- Carries the four-pole winding of an 18 kW induction motor and is also the motor's body, between two end shields.
- Rotor: 139 mm diameter, 230 mm long; air gap 0.5 mm, peak flux density 0.84 T.
- Winding: 36 slots, each for 90 wires of 1.18 mm, at most half full.
- Shields: a spigot of 215.98 × 5.5 mm enters each end and must run true to the bore.
- Four M10 tie bolts run parallel to the axis. Seen from the rear, one lies 106 mm to the right of it and 60 mm above it, and the pattern repeats every 90°. Each clamps with 26 kN.
- Four duct panels, 170 mm wide inside, lie 125 mm from the axis. Each has two M6 screws on its centreline, 21 and 158 mm behind the front end.
- About 1.4 kW of winding heat (estimate) must pass to air blown under the panels.
- Torque reaction: 230 N m for seconds.
- 3,000 a year.

The core has to guide flux, shed heat and hold the motor together. I stamp it from 0.5 mm electrical steel and weld the stack. With no jacket round it, heat crosses no extra joint.

- **Teeth:** parallel, 6.2 mm wide. Slot pitch at the bore is 12.2 mm, so they carry 0.84 × 12.2 / 6.2 = 1.65 T.
- **Yoke:** 18 mm behind the slots, at 0.84 × 140 / 4 / 18 = 1.63 T.
- **Slots:** 27 mm deep, with 3 mm mouths that let the 1.18 mm wires in.
- **Fins:** 2 mm thick at 7 mm pitch, which leaves 5 mm air ducts. They all end 125 mm from the axis, where the panels lie.
- **Solid places:** a 23 mm block surrounds each 11 mm bolt hole, and a 24 mm rib on each side takes the M6 threads.
- **Ends:** the stack is 242 mm long. Its last 6 mm at each end have no teeth but a 216 mm register. Registers, bore and end faces are ground true to each other, because an offset shield would make the 0.5 mm gap uneven.

CAD program (CadQuery, mm):

```python
"""Stator core. z = 0 is its front end, and z points to the rear.

STATOR_Y, STATOR_END and PANEL_SCREW_YS count from the motor's mounting face, 113 mm in front of that end.
"""

import math
import cadquery as cq

HALF = 125  # half the width of the stator
PITCH = {2.5: 0.45, 3: 0.5, 4: 0.7, 5: 0.8, 6: 1, 8: 1.25, 10: 1.5, 12: 1.75, 16: 2}
STATOR_Y = 113
STATOR_END = 355
REGISTER_D = 216
REGISTER = 6
TIE_AT = (106, 60)
TIE_HOLE = 11
RIB_W = 24
BORE_D = 140
YOKE_R = 116
SLOTS = 36
TOOTH = 6.2
SLOT_TOP = 71
SLOT_FOOT = 98
SLOT_MOUTH = 3
SLOT_R = 1.5
DUCT_FINS, DUCT_FIN_T = range(20, 84, 7), 2
PANEL_THREAD = (6, 10, 12.5)
PANEL_SCREW_YS = (134, 271)


def tapped(d, thread, drilled):
    """A blind tapped hole that goes down from z = 0."""
    core = round(d - PITCH[d], 1) / 2
    return (
        cq.Workplane("XZ")
        .polyline([(0, 0), (d / 2, 0), (d / 2, -thread), (core, -thread), (core, -drilled), (0, -drilled - 0.6 * core)])
        .close()
        .revolve(360, (0, 0, 0), (0, 1, 0))
    )


def around(count, piece):
    """Copies of a piece, evenly spaced about z."""
    return cq.Workplane("XY").polarArray(0, 0, 360, count).eachpoint(piece.val())


SLOT_ANGLE = 180 / SLOTS


def slot_half(r):
    """Half a slot's width at radius r, between teeth with parallel sides."""
    return r * math.tan(math.radians(SLOT_ANGLE)) - TOOTH / 2 / math.cos(math.radians(SLOT_ANGLE))


def slot_cutter(length):
    """One slot with its mouth, on the +x side."""
    top, foot = slot_half(SLOT_TOP), slot_half(SLOT_FOOT)
    mouth = cq.Workplane("XY").center(BORE_D / 2, 0).rect(4, SLOT_MOUTH).extrude(length)
    return (
        cq.Workplane("XY")
        .polyline([(SLOT_TOP, -top), (SLOT_FOOT, -foot), (SLOT_FOOT, foot), (SLOT_TOP, top)])
        .close()
        .extrude(length)
        .edges("|Z and >X")
        .fillet(SLOT_R)
        .union(mouth)
    )


def stator_stack():
    length = STATOR_END - STATOR_Y
    fins = [(0, RIB_W), (TIE_AT[1] - 1.5, 23), *[(s * u, DUCT_FIN_T) for u in DUCT_FINS for s in (-1, 1)]]
    stack = cq.Workplane("XY").circle(YOKE_R).extrude(length)
    for across, width in fins:
        fin = (
            cq.Workplane("XY")
            .box(HALF - 76, width, length, centered=(False, True, False))
            .edges("|Z")
            .fillet(0.8)
            .translate((76, across, 0))
        )
        stack = stack.union(around(4, fin))

    x, y = TIE_AT
    ties = (
        cq.Workplane("XY")
        .pushPoints([(x, y), (-y, x), (-x, -y), (y, -x)])
        .circle(TIE_HOLE / 2)
        .extrude(length)
    )
    bore = cq.Workplane("XY").circle(BORE_D / 2).extrude(length)
    stack = stack.cut(ties).cut(bore).cut(around(SLOTS, slot_cutter(length)))

    # the end packets centre the shields
    register = cq.Workplane("XY").circle(REGISTER_D / 2).extrude(REGISTER)
    return stack.cut(register).cut(register.translate((0, 0, length - REGISTER)))


core = stator_stack()
for y in PANEL_SCREW_YS:
    screw = tapped(*PANEL_THREAD).rotate((0, 0, 0), (0, 1, 0), 90).translate((HALF, 0, y - STATOR_Y))
    core = core.cut(around(4, screw))

result = core
```
